Behind the shoulder of each piston rod in a pneumatic cylinder, a ring magnet of 30 x 22 x 6 mm has to ride with the piston and work a switch outside the 32 mm barrel. The holder slides on the rod's 11.98 mm pilot and fills the 8 mm between the 15.96 mm shoulder, which is the datum, and the piston's flat front face; a screw clamps it there, but the brittle bonded magnet must not feel the clamping. At the end of each forward stroke its front face strikes an elastic ring, 19 mm inside and 25.8 mm outside, with 2 kN, and two holders a cylinder make 2,000 a year.

Steel next to the magnet would draw off its field, so the holder is aluminium 6061-T6. It is round throughout and turned from bar.

A boss 21.7 mm across and 6.2 mm long passes through the magnet and bears on the piston. The clamping force runs through this boss, and the 6 mm magnet keeps 0.2 mm of end play: trapped, not squeezed.

In front of it a disc, 31 mm across and 1.8 mm thick, covers the magnet and takes the blow of the elastic ring. The ring's inner part presses straight over the boss. Its outer part overhangs by 2 mm and bends the disc with about 36 MPa, which 6061-T6 carries easily. The disc also clears the barrel by 0.5 mm a side, so it never acts as a bearing.

The model, in FreeCAD:

```python
"""Magnet holder."""

import FreeCAD as App
import Part
from FreeCAD import Vector

edge, lead_in = 0.3, 0.5  # broken edges; chamfers that guide a part in
holder_d = 31
holder_l = 8
magnet_bore = 22
magnet_t = 6
boss_d, boss_l = magnet_bore - 0.3, magnet_t + 0.2  # the magnet is trapped, not squeezed
pilot_d = 12

holder = Part.makeCylinder(holder_d / 2, holder_l - boss_l)
holder = holder.fuse(Part.makeCylinder(boss_d / 2, holder_l))
holder = holder.cut(Part.makeCylinder(pilot_d / 2, holder_l + 2, Vector(0, 0, -1)))
holder = holder.removeSplitter()

top = [e for e in holder.Edges if abs(e.CenterOfMass.z - holder_l) < 1e-4]
holder = holder.makeChamfer(edge, top)
bottom = [e for e in holder.Edges if abs(e.CenterOfMass.z) < 1e-4]
holder = holder.makeChamfer(lead_in, bottom)

result = holder
Part.show(result)
```
